When a bag gripper is changed, it has to come back to the same place on the robot's tool flange. A separate pin stops it from turning; what is missing is the piece that centres it.

The joint face is zero. Above it, the flange has a recess to ISO 9409-1: 80 H7, free to a depth of 8 mm. Below it lies the gripper's aluminium top plate, 12 thick, with a reamed hole of 20.00 right through. The underside of the plate must stay clear.

The piece belongs to the gripper and stays in its plate. The gripper weighs 60 kg and is raised from below, so it won't arrive quite straight. Six screws then clamp plate and flange together and carry the load. One per robot, 300 a year.

The piece joins an 80 mm recess to a 20 mm hole, so it is a flat head on a stem, turned from C45.

The head is 79.96 across, which slides into the 80 H7 recess and still centres within a few hundredths. It is 7 high in a recess 8 deep, so plate and flange close on their own faces. Its top edge has a 0.5 chamfer to find the recess.

The stem is 20.05 for a press fit in the 20.00 hole, and so stays with the gripper. It is 11 long, 1 short of the plate's underside. Its tip tapers to 18.8 over 1.5 mm, which starts it straight in the soft aluminium. The head's flat underside seats on the plate and squares the piece up.

The screws carry the load, so the stem needs no more than this. The plug is blackened.

The model, in build123d:

```python
"""Centring plug."""

import math
from build123d import *

def outline(*corners, blend=False):
    """A sketch face through corners (x, y) or (x, y, radius); for lofts the corners are blended, not arcs."""
    points, runs = [Vector(*c[:2]) for c in corners], []
    for k, (p, corner) in enumerate(zip(points, corners)):
        if len(corner) == 2 or not corner[2]:
            runs.append([p])
            continue
        a, b = (points[k - 1] - p).normalized(), (points[(k + 1) % len(points)] - p).normalized()
        half, r = math.acos(a.dot(b)) / 2, corner[2]
        runs.append([p + a * (r / math.tan(half)), p if blend else p + (a + b).normalized() * (r / math.sin(half) - r), p + b * (r / math.tan(half))])
    edges = []
    for run, after in zip(runs, runs[1:] + runs[:1]):
        edges += [(Edge.make_bezier if blend else Edge.make_three_point_arc)(*run)] if len(run) == 3 else []
        edges += [Edge.make_line(run[-1], after[0])] if (run[-1] - after[0]).length > 1e-6 else []
    face = Face(Wire(edges))
    return face if face.normal_at().Z > 0 else outline(*corners[::-1], blend=blend)


def turned(profile, at=Location(), mode=Mode.ADD):
    """Revolves corners (radius, z[, fillet]) about the z of a place."""
    revolve(at * (Plane.XZ * outline(*profile)), Axis.Z.located(at), mode=mode)


def machine(*cuts):
    add([place * tool for cut in cuts for tool in [cut.solid()] for place in cut.places()], mode=Mode.SUBTRACT, clean=False)


SLIP = 0.04  # comes off a spigot or shank


def lathed(profile, *cuts):
    with BuildPart() as piece:
        turned(profile)
        if cuts:
            machine(*cuts)
    return piece.part


TOOL_RECESS = 80
CENTRING_PLUG = [(0, -11), (9.4, -11), (10.025, -9.5), (10.025, 0), ((TOOL_RECESS - SLIP) / 2, 0), ((TOOL_RECESS - SLIP) / 2, 6.5), (TOOL_RECESS / 2 - 0.5, 7), (0, 7)]

result = lathed(CENTRING_PLUG)
```
